Each rotor pod on a drone is a shallow box, closed at the top by this part. The motor and its propeller hang below the box, whose floor has air holes. A microphone probe stands on it. Make 240 a year, for outdoor use and low mass.

Datum: the motor's axis, x outward, symmetrical about y = 0.
- The pod's wall follows the corners (−70, ±18), (−52, ±18), (−28, ±38), (27, ±38), (53, ±13), with radii of 2, 20, 24, 18 and 20.
- Four pillars with M3 threads stand under it at (−38, ±22), (44, 0) and (−55, 0).
- The probe's housing is 13 mm in diameter and passes down through the lid at (−20, 0). Two M3 screws at (−20, ±12) hold it from above, with no access to a loose nut below.
- A speed controller with cooling fins lies below, centred on x = 6. The fins cover about 21 × 61 mm, end 8 mm under the lid, and need air.
- The lid helps the pillars hold the arm against 95 N of rotor thrust.

Everything here lies in one plane, so the lid is a flat blank, laser-cut from 1.5 mm 7075-T6 with the pod's own outline. It is then tumbled and anodised.

The sheet is too thin for a useful M3 thread. The probe's screws therefore go into clinch nuts, pressed from below. At about 87 HRB, 7075-T6 is too hard for common steel clinch nuts, which suit sheet up to about 80 HRB, so the nuts must be the hardened stainless kind that is made for stainless sheet. Their holes are a finished 4.25 mm, +0.08, because the shank measures up to 4.22 mm: a hole of 4.2 mm would be up to 0.02 mm too tight for it. The housing's hole is 13.4 mm, which leaves 3.2 mm of metal between it and each nut.

Two large windows lie over the controller's fins, so that the propeller below can draw fresh air down past them; they also save mass. Between them a 6 mm spine runs out toward the pillar at x = 44, and a rim outside them ties the sheet together. The pillar holes are 3.4 mm, plain clearance for M3.

The model, in build123d:

```python
"""Pod lid."""

import math
from build123d import *

CLEAR = {3: 3.4, 4: 4.5, 5: 5.5, 6.35: 6.6}
CLINCH_HOLE = 4.25  # finished size, +0.08, for a shank of up to 4.22
PLATE = 1.5
WINDOW_R = 3
POD_SIDE = [(-70, 18, 2), (-52, 18, 20), (-28, 38, 24), (27, 38, 18), (53, 13, 20)]
POD_PIN = -55
POD_SPACERS = [(-38, 22), (-38, -22), (44, 0), (POD_PIN, 0)]
PROBE_X = -20
HOUSING_D = 13
HOUSING_SCREWS = 12


def outline(corners, r=0):
    """A face inside corners (x, y) or (x, y, radius)."""
    points, arcs = [Vector(c[0], c[1]) for c in corners], []
    for k, corner in enumerate(corners):
        p, radius = points[k], corner[2] if len(corner) > 2 else r
        a, b = (points[k - 1] - p).normalized(), (points[(k + 1) % len(points)] - p).normalized()
        half = math.radians(a.get_angle(b)) / 2
        leg = radius / math.tan(half)
        arcs.append((p + a * leg, p + (a + b).normalized() * (radius / math.sin(half) - radius), p + b * leg))
    edges = []
    for arc, following in zip(arcs, arcs[1:] + arcs[:1]):
        if (arc[0] - arc[2]).length > 1e-6:
            edges.append(Edge.make_three_point_arc(*arc))
        if (arc[2] - following[0]).length > 1e-6:
            edges.append(Edge.make_line(arc[2], following[0]))
    face = Face(Wire(edges))
    return face if face.normal_at().Z > 0 else -face


def pod_outline():
    return outline([(x, -y, r) for x, y, r in POD_SIDE] + POD_SIDE[::-1])


with BuildPart() as lid:
    with BuildSketch():
        add(pod_outline())
        for s in (-1, 1):
            add(outline([(-10, 3 * s), (37, 3 * s), (39, 14 * s), (23, 31 * s), (-24, 31 * s), (-27, 21 * s), (-10, 19 * s)], WINDOW_R), mode=Mode.SUBTRACT)
        with Locations((PROBE_X, 0)):
            Circle(HOUSING_D / 2 + 0.2, mode=Mode.SUBTRACT)
        with Locations(*POD_SPACERS):
            Circle(CLEAR[3] / 2, mode=Mode.SUBTRACT)
        with Locations((PROBE_X, HOUSING_SCREWS), (PROBE_X, -HOUSING_SCREWS)):
            Circle(CLINCH_HOLE / 2, mode=Mode.SUBTRACT)
    extrude(amount=PLATE)

result = lid.part
```
